Each end of a steel tie that runs beneath a transformer's yoke pulls on an anchor under a clamp beam's bottom flange, with 10 kN toward the core. The tie slopes up toward the beam at 6°, and its axis crosses the anchor's outer face 23.4 mm below the flange; a bush on the tie has a 23.6 mm spigot, 12 mm long, that sits in the anchor, and a 36 mm flange that bears on the outer face, while two gusset plates welded to the flange stand 60 mm apart to hold the anchor's sides. The tie is a stiff bent rod; it enters one beam's anchor from below before the other beam is pushed on level over its free end, and at the lower yoke the tank floor lies 55 mm under the flange; we need 960 anchors a year.

A rod that meets its anchor from below cannot enter a closed hole. Each anchor therefore has a slot open at the bottom, and the bush is pushed home once the tie lies in it.

The plate is cut from 12 mm S355, as thick as the bush's spigot is long. The slot is 24 mm wide for the 23.6 mm spigot, and its round end is centred 2 mm beyond the tie's axis, so the bush has play in height.

The plate stands square to the sloping tie, so the pull does not slide the bush along the slot. It is 60 mm wide to fill the space between the gussets. It reaches 20 mm below the axis, past the bush's flange, and stays about 10 mm off the floor.

The anchor is welded to the gussets alone, so they carry the whole pull, 5 kN each. With the full 18 mm from the slot's edge to the gusset as lever, and only the 36 mm of height behind the bush's flange counted, bending there is 5,000 × 18 / (36 × 12² / 6) = 104 MPa, against a yield point of 355 MPa.

The part in OpenSCAD (millimetres):

```openscad
// Under anchor, drawn flat: the origin lies on the tie's axis in the face toward the core, -x reaches the flange, and +z points away from the core.

$fn = 96;
eps = 0.01;

PACKETS = [[270, 37], [250, 63], [230, 80], [215, 89], [195, 100], [175, 109], [135, 122]];  // sheet width, outer face
CORE_HALF = PACKETS[0][0] / 2;
CORE_FLAT = 2 * PACKETS[0][1];
YOKE_Z = 165;
BEAM_H = 185;
BEAM_Z = 55;
TIE_D = 16;
OVER = 1;
UNDER = -1;
function TIE_ANGLE(way) = way == OVER ? 15 : 6;
ANCHOR_AT = 137;
TIE_PAD = [CORE_FLAT, 25, 6];
TIE_OFF = CORE_HALF + TIE_PAD[2] + TIE_D / 2;  // from the middle of the yoke
ANCHOR_W = 60;
ANCHOR_T = 12;
ANCHOR_TOP = 20;
ANCHOR_SLOT = 24;
SLOT_PLAY = 2;

// Outer face of the lower beam's top or bottom flange.
function flange_z(way) = BEAM_Z + (way == OVER ? BEAM_H : 0);

way = UNDER;

slope = TIE_ANGLE(way);
foot = (TIE_OFF - abs(flange_z(way) - YOKE_Z) - (ANCHOR_AT + ANCHOR_T) * sin(slope)) / cos(slope);

module slot() {
    hull() {
        translate([-SLOT_PLAY, 0]) circle(d = ANCHOR_SLOT);
        translate([ANCHOR_TOP + eps, -ANCHOR_SLOT / 2]) square([eps, ANCHOR_SLOT]);
    }
}

linear_extrude(ANCHOR_T)
    difference() {
        translate([-foot, -ANCHOR_W / 2]) square([foot + ANCHOR_TOP, ANCHOR_W]);
        slot();
    }
```
